Needed 300 times a year: the hub inside the 62 mm bore of a folding outdoor quadcopter's body, with heights from its lower rim. At each arm the body, a tube, has a slot 15 mm wide and open at the top, with a rebate inside, 17.4 mm wide and out to radius 31.7, from 103.5 mm up. M3 screws reach the hub at 120 mm on 0, 90, 180 and 270°, and the head's M2 screws at 145 mm on eight bearings from 22.5°; a circuit board is screwed down on a 30.5 mm square at 131.3 mm, and a lock turns 12° about the axis, with bolts at 111.7 to 116.2 mm and radius 18.6 to 25.2. Four arms, 12 mm wide, turn on 3 mm pins at radius 29, height 108 mm, on 45° and every 90°; each pulls up with 7 N, or down with 37 N in a hard landing, 78.5 mm outboard, must stop level, folds down 89°, has a tail of 11.5 mm radius, flat 3.5 mm under the pin to 9.9 mm inboard, faces a 6 x 7 mm ball plunger, and sends three 1.7 mm leads up over its pivot. A spring of 4.5 mm diameter, 10 mm long as fitted, pushes the lock shut from the hub, at 277°, radius 22.3 and height 108.5 mm. Two 3.4 mm supply leads rise beside the lock's knob, near 105° and radius 28.5; a USB plug 12.4 mm wide comes in at 270° above 144.6 mm, and the receiver's antenna lead at 90° and 153.3 mm.

Forks, windows and radial bosses point in every direction here, and the load does too. Sintered PA12 needs no supports inside the forks and is strong across its layers; the pin and plunger seats are reamed afterwards.

Thrust makes 7 x 78.5 = 550 N mm, so the tail presses with 56 N on a deck 4.5 mm thick, and the pin carries 63 N. Each fork is 12.4 mm wide in a 17 mm block. Its two 2.3 mm ears see about 5 MPa, and some 23 MPa in a hard landing, which is to be tested.

A window in one cheek of each fork lets the lock's bolt slide through. In a hard landing its roof takes 37 x 78.5 / 10.4 = 280 N, or 18 MPa, which is to be tested. The lock turns on a 10 mm spigot, 8 mm high. Over each fork the leads slide on a crest of 5.2 mm radius, three times their diameter. A ring 1.8 mm thick rises from the blocks to pilot the head, with brackets for the board and bosses for the inserts.

The model, in build123d:

```python
"""Hinge carrier."""

import math
from build123d import *

TUBE_BORE = 62
BORE_R = TUBE_BORE / 2
PLAY = 0.2  # a side, between printed pieces
SEAM = 0.3
LEAD_IN = 0.5
ARM_ANGLES = (45, 135, 225, 315)
STAVE_ANGLES = (0, 90, 180, 270)
SLOT_W = 15
REBATE_R = 31.7
TUBE_SCREW_Z = 120
REAR = 90
HINGE_R, HINGE_Z = 29, 108  # pivot
ARM_W = 12
ARM_UNDER = 3.5
TAIL_R = 11.5
PIN_D = 3
PIN_L = 17
PLUNGER_D = 6
PLUNGER_L = 7
PLUNGER_COLLAR_D = 6.5
PLUNGER_COLLAR_L = 1
PLUNGER_BOSS_D = 9
PLUNGER_BOSS_L = 5
TRACK_R = TAIL_R + 0.4
LOCK_PIVOT_D = 10
LOCK_HUB_D = 19
SPOKE_H = 8
POST_AT = 34.5
BOLT_R = 18.6
BOLT_OUTER_R = 25.2
BOLT_T = 4.5
BOLT_Z = HINGE_Z + ARM_UNDER + PLAY
SPRING_ANGLE, SPRING_R, SPRING_Z = ARM_ANGLES[2] + 52, 22.3, 108.5
SPRING_D = 4.5
SPRING_L = 10
SPIGOT_D, SPIGOT_L = 3.2, 1
CARRIER_R = BORE_R - PLAY
DECK_Z, DECK_TOP, DECK_EDGE = 100, HINGE_Z - ARM_UNDER, 24.7
BLOCK_W, BLOCK_R, FORK_W, EAR_W, EAR_R = PIN_L, 16, ARM_W + 2 * PLAY, SLOT_W - 2 * PLAY, 3.8
LEAD_CREST_X, LEAD_CREST_R, FORK_LIP = -1.8, 5.2, 3  # the motor leads slide over a crest of three of their diameters
LEAD_CREST_Z = math.sqrt((BLOCK_R - LEAD_CREST_R)**2 - LEAD_CREST_X**2)
RING_Z, RING_T = 115, 1.8
DECK_HOLE_D, DECK_HOLE_R, DECK_VENT_D = 6, 23, 9
LEAD_SLOT_W, LEAD_SLOT_X, LEAD_SLOT_Y = 9.6, -6.2, 25.2  # the supply leads rise through the deck beside the lock's knob
BRACKET_Z, BRACKET_TOP = 126.5, 131.3  # they carry the speed controller
RING_WINDOW_W, RING_WINDOW_Z, RING_WINDOW_TOP = 30, 133, 140.5
M3_INSERT_D, M3_BOSS_D, M3_BOSS_R = 4, 8, 25.7
M2_INSERT_D, M2_BOSS_D, M2_BOSS_R = 3, 6, 26.2
RING_NOTCH_W, AERIAL_NOTCH_W = 14, 6
LEAD_WAY_W = 6.4
TAB_TOP, TAB_ARC = 150, 45
CAP_TOP, LID_T = 158, 2.4
LID_UNDER = CAP_TOP - LID_T
CAP_SCREW_Z = 145
CAP_SCREW_ANGLES = tuple(TAB_ARC / 2 + TAB_ARC * k for k in range(8))
WINDOW_Z = 144.6
STACK_PITCH = 30.5
UP = (Align.CENTER, Align.CENTER, Align.MIN)
HANG = (Align.CENTER, Align.CENTER, Align.MAX)
STAND = (Align.CENTER, Align.MIN)
CUT = Mode.SUBTRACT


def polar(r, angle, z=0):
    return Vector(r * math.cos(math.radians(angle)), r * math.sin(math.radians(angle)), z)


def facing(angle, r, z=0):
    """The plane that looks outward at that bearing: x runs round the tube, y up."""
    return Plane(polar(r, angle, z), x_dir=polar(1, angle + 90), z_dir=polar(1, angle))


def upright(angle, r=0, z=0):
    """The plane through the tube's axis at that bearing: x runs outward, y up."""
    return Plane(polar(r, angle, z), x_dir=polar(1, angle), z_dir=polar(1, angle - 90))


def sector(r0, r1, start, arc):
    with BuildSketch(mode=Mode.PRIVATE) as face:
        with BuildLine():
            inner, outer = CenterArc((0, 0), r0, start, arc), CenterArc((0, 0), r1, start, arc)
            Line(inner @ 0, outer @ 0)
            Line(inner @ 1, outer @ 1)
        make_face()
    return face.sketch


def spring_seat(side):
    """Where an end of the lock's spring bears, looking at the spring: 1 on the carrier, -1 on the lock."""
    along = polar(1, SPRING_ANGLE + 90) * side
    return Plane(polar(SPRING_R, SPRING_ANGLE, SPRING_Z) + along * SPRING_L / 2, x_dir=(0, 0, 1), z_dir=-along)


STACK = GridLocations(STACK_PITCH, STACK_PITCH, 2, 2).locations

pivots = [upright(a, HINGE_R, HINGE_Z) for a in ARM_ANGLES]
plungers = [facing(a, HINGE_R - TRACK_R, HINGE_Z) for a in ARM_ANGLES]
with BuildPart() as carrier:
    # Four hinge blocks, whose ears key into the tube's slots
    with BuildSketch(*pivots):
        with BuildLine():
            foot = (-math.sqrt(BLOCK_R**2 - EAR_R**2), -EAR_R)
            ThreePointArc(foot, polar(BLOCK_R, 135), (0, BLOCK_R))
            Polyline((0, BLOCK_R), (EAR_R, BLOCK_R), (EAR_R, 0))
            RadiusArc((EAR_R, 0), (0, -EAR_R), EAR_R)
            Line((0, -EAR_R), foot)
        make_face()
    extrude(amount=BLOCK_W / 2, both=True)
    with BuildSketch(*[facing(a, REBATE_R - PLAY, HINGE_Z) for a in ARM_ANGLES]):
        Rectangle(BLOCK_W + 1, 3 * BLOCK_R)
        Rectangle(EAR_W, 3 * BLOCK_R, mode=CUT)
    extrude(amount=EAR_R, mode=CUT)
    # Their inner corners make way for the lock's spokes
    corner = math.degrees(math.atan2(BLOCK_W / 2, HINGE_R - TRACK_R))
    with BuildSketch(Plane.XY.offset(DECK_Z)):
        add([sector(LOCK_HUB_D / 2, BOLT_R + 2, a + corner, 90 - 2 * corner) for a in ARM_ANGLES])
    extrude(amount=2 * BLOCK_R, mode=CUT)
    # Deck: its top stops the open arm's tail, and the lock turns on its spigot
    with BuildSketch(Plane.XY.offset(DECK_Z)):
        Circle(CARRIER_R)
        with PolarLocations(DECK_EDGE, 4, ARM_ANGLES[0]):
            Rectangle(10, EAR_W, align=(Align.MIN, Align.CENTER), mode=CUT)
        with Locations(*[polar(DECK_HOLE_R, a) for a in STAVE_ANGLES if a != REAR]):
            Circle(DECK_VENT_D / 2, mode=CUT)
        with Locations((LEAD_SLOT_X, LEAD_SLOT_Y)):
            RectangleRounded(LEAD_SLOT_W, BORE_R, 1, align=STAND, mode=CUT)
    extrude(amount=DECK_TOP - DECK_Z)
    with Locations((0, 0, DECK_TOP)):
        Cylinder(LOCK_PIVOT_D / 2, SPOKE_H, align=UP)
        Hole(DECK_HOLE_D / 2)
    chamfer([edge for edge in carrier.edges().filter_by(GeomType.CIRCLE) if abs(edge.radius - LOCK_PIVOT_D / 2) < 0.01 and edge.center().Z > DECK_TOP + 1], LEAD_IN)
    # Ring that pilots tube, collar and cap, and its brackets for the speed controller
    with BuildSketch(Plane.XZ):
        Polygon((CARRIER_R - RING_T, RING_Z), (CARRIER_R - LEAD_IN, RING_Z), (CARRIER_R, RING_Z + LEAD_IN), (CARRIER_R, LID_UNDER - LEAD_IN),
                (CARRIER_R - LEAD_IN, LID_UNDER), (CARRIER_R - RING_T, LID_UNDER), align=None)
    revolve(axis=Axis.Z)
    with BuildSketch(*[facing(a, M3_BOSS_R - 2, RING_WINDOW_Z) for a in ARM_ANGLES]):
        RectangleRounded(RING_WINDOW_W, RING_WINDOW_TOP - RING_WINDOW_Z, 3, align=STAND)
    extrude(amount=10, mode=CUT)
    with BuildSketch(Plane.XY.offset(BRACKET_Z)):
        with PolarLocations(STACK_PITCH / math.sqrt(2), 4, ARM_ANGLES[0]):
            Circle(M3_BOSS_D / 2)
            Rectangle(M3_BOSS_D, M3_BOSS_D, align=(Align.MIN, Align.CENTER))
    extrude(amount=BRACKET_TOP - BRACKET_Z)
    with Locations(*[at * Pos(0, 0, BRACKET_TOP) for at in STACK]):
        CounterSinkHole(M3_INSERT_D / 2, M3_INSERT_D / 2 + SEAM, depth=BRACKET_TOP - BRACKET_Z, counter_sink_angle=90)
    # Fork in which the tail swings, and the groove that takes the leads over it
    with BuildSketch(*pivots):
        Circle(TRACK_R)
        with Locations((FORK_LIP, 0)):
            Rectangle(TRACK_R, 2 * BLOCK_R + 1, align=(Align.MIN, Align.CENTER))
        with Locations((DECK_EDGE - HINGE_R, -ARM_UNDER)):
            Rectangle(BLOCK_R, BLOCK_R, align=Align.MAX, mode=CUT)
    extrude(amount=FORK_W / 2, both=True, mode=CUT)
    with BuildSketch(*pivots):
        with Locations((LEAD_CREST_X, LEAD_CREST_Z)):
            Rectangle(2 * LEAD_CREST_R, BRACKET_Z - HINGE_Z - LEAD_CREST_Z, align=Align.MIN)
            Circle(LEAD_CREST_R, mode=CUT)
    extrude(amount=LEAD_WAY_W / 2, both=True, mode=CUT)
    with Locations(*[pivot.offset(-BLOCK_W / 2).reverse() for pivot in pivots]):
        CounterSinkHole(PIN_D / 2, PIN_D / 2 + SEAM, depth=BLOCK_W, counter_sink_angle=90)
    # A window in one cheek of each fork: the bolt slides through it, and its roof takes the arm's load
    with BuildSketch(Plane.XY.offset(BOLT_Z - SEAM)):
        add([sector(BOLT_R - SEAM, BOLT_OUTER_R + SEAM, a + 6, POST_AT - 6) for a in ARM_ANGLES])
    extrude(amount=SEAM + BOLT_T + PLAY, mode=CUT)
    # Seats of the plungers and of the lock's spring
    with BuildSketch(*plungers):
        Circle(PLUNGER_BOSS_D / 2)
    extrude(amount=-PLUNGER_BOSS_L)
    with Locations(*[seat.offset(1) for seat in plungers]):
        CounterBoreHole(PLUNGER_D / 2, PLUNGER_COLLAR_D / 2 + 0.15, PLUNGER_COLLAR_L + 1, depth=PLUNGER_L + 1)
    with Locations(spring_seat(1)):
        Cylinder(SPRING_D / 2 + SEAM, 2.5, align=HANG)
        Cylinder(SPRING_D / 2 + SEAM, SPRING_L, align=UP, mode=CUT)
        Cone(SPIGOT_D / 2, SPIGOT_D / 2 - SEAM, SPIGOT_L, align=UP)
    # Bosses for the heat-set inserts
    for angles, z, boss, inner, insert in ((STAVE_ANGLES, TUBE_SCREW_Z, M3_BOSS_D, M3_BOSS_R, M3_INSERT_D), (CAP_SCREW_ANGLES, CAP_SCREW_Z, M2_BOSS_D, M2_BOSS_R, M2_INSERT_D)):
        with BuildSketch(*[facing(a, inner, z) for a in angles]):
            Circle(boss / 2)
        extrude(amount=CARRIER_R - LEAD_IN - inner)
        with Locations(*[facing(a, BORE_R, z) for a in angles]):
            CounterSinkHole(insert / 2, insert / 2 + LEAD_IN, depth=BORE_R - inner, counter_sink_angle=90)
    # Notches for the USB plug and for the lead of the receiver's antenna
    for angle, width, z in ((270, RING_NOTCH_W, WINDOW_Z), (REAR, AERIAL_NOTCH_W, TAB_TOP)):
        with BuildSketch(facing(angle, CARRIER_R - 4, z)):
            Rectangle(width, CAP_TOP - z, align=STAND)
        extrude(amount=5, mode=CUT)

result = carrier.part
```
